This part joins a strainer cup to a lab bottle and carries the filter mesh. Heights are from the bench it stands on.

- Bottle: GL45, 45 x 4 mm thread, 30 mm mouth. A foam gasket, 42.2 x 27.8 x 2 mm, seats at 19 mm.
- Mesh: 76.8 x 0.1 mm disc at 30 mm, 72 mm open.
- Polystyrene cup: 85 mm foot at 31.2 mm, with a groove 79 to 82.4 mm across and 2.8 mm deep. Its inner lip, from 75.4 mm, ends at 30.07 mm over the mesh's edge. Two key ribs stand 90° from the hose.
- Air hose connector: axis at 22.5 mm, shoulder 44.5 mm out; shank 7.4 mm there, 11.5 mm long, narrowing 0.06 mm/mm.
- Liquid way 6 mm, air way 3 mm, outlet 10 mm below the air opening.
- Suction 75 kPa at worst, 2 N m, hose 35 N inward and 8 N sideways.
- Watery samples, gamma, no glue.
- 50,000 a year.

Thread, mesh support and two separate ways in one piece call for an injection moulding. Polystyrene welds to the cup and stands gamma.

The mesh lies on 72 ribs, 1 mm wide at the top, over a floor that falls to a stem of 8 mm bore. The stem ends at 3 mm, so the part stands on its collar. The air hole, 3.6 mm wide, opens about 15 mm higher. Its duct crosses the well under the mesh to the side port, whose tapered socket wedges the shank.

A ridge 0.4 mm high stands just outside the mesh and melts into the cup's inner lip. The spigot, 82 mm across, enters the groove with 0.2 mm a side and centres the cup. A nub marks where a key rib goes.

A guide ring of 28.6 mm holds the stretched gasket and enters the bottle's mouth. The thread runs out in the roof, so that its sleeve can unscrew from the mould. Twelve flats give grip.

CAD program (build123d, mm):

```python
"""Base."""

from math import cos, pi, radians, sin, tan
from build123d import *

DRAFT = 0.6  # degrees, on long bores and the collar
LEAN = tan(radians(DRAFT))
EASE = 0.05  # the draft of a short wall, in mm
LEAD_IN = 0.5
COLLAR_R, COLLAR_SIDES = 25.5, 12
THREAD_D = 45.3
THREAD_LEAD_IN = 0.6
THREAD_START_Z = 6.5  # the plain mouth squares the collar on the neck; two turns then close it
ROOF_Z, BASE_WALL = 19, 1.8  # the roof is the gasket's seat; the thread runs out in it, so that its core can unscrew
GUIDE_R, GUIDE_WALL, GUIDE_H = 14.3, 1.3, 3.8  # enters the GL45 neck's bore of 30
GUIDE_NOSE, GUIDE_NOSE_H = 0.7, 1.5  # cone that opens the gasket, and leads into the neck
STEM_BORE_R, STEM_WALL, STEM_END_Z, STEM_TOP_Z = 4, 1.4, 3, 19.6
WELL_R, WELL_FLOOR_Z, WELL_EDGE_Z, CHANNEL_END_Z = 22.8, 21, 27.2, 29.4  # the floor falls to the stem
FLANGE_R, FLANGE_Z, FLANGE_T = 42.5, 28.5, 2.7
MESH_Z, OPEN_R = 30, 36
SPIGOT_R, SPIGOT_WALL, SPIGOT_TOP_Z = 41, 1.3, 33.8  # locates the funnel's foot
DIRECTOR_R, DIRECTOR_W, DIRECTOR_H = 38.9, 0.7, 0.4  # energy director round the mesh: its melt seals the cup and embeds the mesh's edge
NUB_R, NUB_W = 45, 3
RIB_COUNT, RIB_W, RIB_DRAFT = 72, 1, 1  # the width is that under the mesh
RIB_STARTS = (9, 31, WELL_R + BASE_WALL, 31)  # inner ends of one group of ribs; only the first crosses the well
PORT_Z, PORT_END, PORT_R, PORT_BLEND = 22.5, 41, 4.8, 0.8
PORT_WEB_W, PORT_SOCKET_L = 2, 14.5
DUCT_R, DUCT_WALL, DUCT_GAP = 2, 1.5, 2  # air duct over the roof, and the channel beside it
AIR_HOLE_R, AIR_HOLE_AT = 1.8, 10.8
MESH_R = 38.4
SHANK_D = 7.4
SHANK_TAPER = 0.06
WEDGE = 0.05
PORT_GAP = 3.5
COLLAR_FLAT = COLLAR_R * cos(pi / COLLAR_SIDES)
PORT_MOUTH = Location((0, -PORT_END, PORT_Z), (-90, 0, 0))  # its z points into the collar


def half_section(*corners):
    """A section to revolve about Z. A corner is (r, z) or (r, z, fillet radius)."""
    with BuildSketch(Plane.XZ) as section:
        Polygon(*[corner[:2] for corner in corners], align=None)
        for r, z, radius in (corner for corner in corners if len(corner) == 3):
            fillet(section.vertices().sort_by_distance((r, z, 0))[0], radius)
    return section.sketch


def socket_r(from_shoulder):
    """Radius of a connector's socket, so far from the seated connector's shoulder."""
    return (SHANK_D - WEDGE - SHANK_TAPER * from_shoulder) / 2


def port_bore():
    """The side port's taper socket, and the air duct that continues it."""
    duct_start, duct_end = PORT_SOCKET_L + 1, PORT_END - AIR_HOLE_AT + DUCT_R
    with BuildPart() as bore:
        revolve(half_section((0, 0), (socket_r(PORT_GAP) + LEAD_IN, 0), (socket_r(PORT_GAP + LEAD_IN), LEAD_IN),
                             (socket_r(PORT_GAP + PORT_SOCKET_L), PORT_SOCKET_L, 0.5), (DUCT_R + (duct_end - duct_start) * LEAN, duct_start),
                             (DUCT_R, duct_end, 1.5), (0, duct_end)), Axis.Z)
    return PORT_MOUTH * bore.part


def air_hole():
    """Opens the air duct into the bottle, inside the guide ring."""
    start = STEM_TOP_Z - BASE_WALL
    with BuildPart() as hole:
        with BuildSketch(Plane.XY.offset(start)):
            with Locations((0, -AIR_HOLE_AT)):
                Circle(AIR_HOLE_R)
        extrude(amount=PORT_Z - start, taper=1)
    return hole.part


def drain():
    """The room under the mesh: channels between the ribs, the well and the stem's bore."""
    duct_half, rib_root = DUCT_R + DUCT_WALL, RIB_W + 2 * (MESH_Z - ROOF_Z) * tan(radians(RIB_DRAFT))
    with BuildPart() as duct:
        with BuildSketch(Plane.XY.offset(ROOF_Z)):
            SlotCenterPoint((0, -WELL_R), (0, -AIR_HOLE_AT), 2 * duct_half)
        extrude(amount=PORT_Z + duct_half - ROOF_Z, taper=1)
        fillet(duct.edges().group_by(Axis.Z)[-1], 2.5)
    with BuildPart() as room:
        revolve(half_section((0, STEM_END_Z), (STEM_BORE_R, STEM_END_Z), (STEM_BORE_R + (STEM_TOP_Z - STEM_END_Z) * LEAN, STEM_TOP_Z, 1),
                             (WELL_R, WELL_FLOOR_Z, 1), (WELL_R + 3 * EASE, WELL_EDGE_Z, 1.5), (OPEN_R - 4 * EASE, CHANNEL_END_Z),
                             (OPEN_R, MESH_Z), (0, MESH_Z)), Axis.Z)
        add(duct.part, mode=Mode.SUBTRACT)
        with BuildSketch(Plane.XY.offset(ROOF_Z)):
            for k in range(RIB_COUNT):
                angle, start = 360 * k / RIB_COUNT, RIB_STARTS[k % len(RIB_STARTS)]
                x, y = sin(radians(angle)), -cos(radians(angle))
                if k and y < 0 and start < WELL_R:
                    start = max(start, (duct_half + DUCT_GAP) / abs(x))  # keeps a channel open beside the duct
                middle = (start + MESH_R) / 2
                with Locations((middle * x, middle * y)):
                    SlotOverall(MESH_R - start, rib_root, rotation=angle - 90)
        extrude(amount=MESH_Z - ROOF_Z, taper=RIB_DRAFT, mode=Mode.SUBTRACT)
    return room.part


thread_r, stem_r, guide_z = THREAD_D / 2, STEM_BORE_R + STEM_WALL, ROOF_Z - GUIDE_H
dish_z, flange_top = WELL_EDGE_Z - BASE_WALL, FLANGE_Z + FLANGE_T
spigot_in = SPIGOT_R - SPIGOT_WALL
port_l = PORT_END - COLLAR_FLAT
port_root_r = PORT_R + port_l * LEAN
with BuildPart() as base:
    # Twelve-sided collar
    for z in (0, FLANGE_Z):
        with BuildSketch(Plane.XY.offset(z)):
            RegularPolygon(COLLAR_R + z * LEAN, COLLAR_SIDES, rotation=180 / COLLAR_SIDES)
    loft(ruled=True)
    # Dish, flange, spigot, and the mesh's land with the energy director
    revolve(half_section((0, dish_z), (WELL_R, dish_z), (spigot_in, FLANGE_Z), (FLANGE_R, FLANGE_Z),
                         (FLANGE_R - EASE, flange_top), (SPIGOT_R, flange_top, 0.2), (SPIGOT_R - EASE, SPIGOT_TOP_Z, 0.2),
                         (spigot_in + EASE + LEAD_IN, SPIGOT_TOP_Z), (spigot_in + EASE, SPIGOT_TOP_Z - LEAD_IN), (spigot_in, MESH_Z),
                         (DIRECTOR_R + DIRECTOR_W / 2, MESH_Z), (DIRECTOR_R, MESH_Z + DIRECTOR_H),
                         (DIRECTOR_R - DIRECTOR_W / 2, MESH_Z), (0, MESH_Z)), Axis.Z)
    # Nub at the rim
    with BuildSketch(Plane.XY.offset(FLANGE_Z)):
        with Locations((-NUB_R, 0)):
            Rectangle(NUB_R - SPIGOT_R, NUB_W, align=(Align.MIN, Align.CENTER))
    extrude(amount=FLANGE_T, taper=1)
    # Side port, blended into the collar and webbed to the dish
    port = half_section((0, 0), (PORT_R, 0, 0.3), (port_root_r, port_l - PORT_BLEND, 1), (port_root_r + PORT_BLEND, port_l), (0, port_l))
    revolve(PORT_MOUTH * port, Axis(PORT_MOUTH))
    with BuildSketch(Plane.XY.offset(PORT_Z)):
        with Locations((0, -WELL_R)):
            Trapezoid(PORT_WEB_W, spigot_in - WELL_R, 90 - DRAFT, rotation=180, align=(Align.CENTER, Align.MIN))
    extrude(amount=FLANGE_Z - PORT_Z)
    # Threaded bore up to the gasket's seat, leaving the guide ring and the stem
    revolve(half_section((0, 0), (thread_r + THREAD_LEAD_IN, 0), (thread_r + EASE, THREAD_LEAD_IN), (thread_r, THREAD_START_Z),
                         (thread_r, ROOF_Z, 0.5), (GUIDE_R, ROOF_Z), (GUIDE_R - EASE, guide_z + GUIDE_NOSE_H), (GUIDE_R - GUIDE_NOSE, guide_z),
                         (GUIDE_R - GUIDE_WALL + EASE, guide_z), (GUIDE_R - GUIDE_WALL, ROOF_Z - LEAD_IN, 0.3),
                         (stem_r + (STEM_TOP_Z - STEM_END_Z) * LEAN, STEM_TOP_Z - BASE_WALL, 0.8), (stem_r, STEM_END_Z), (0, STEM_END_Z)),
            Axis.Z, mode=Mode.SUBTRACT)
    add([drain(), port_bore(), air_hole()], mode=Mode.SUBTRACT)

result = base.part
```
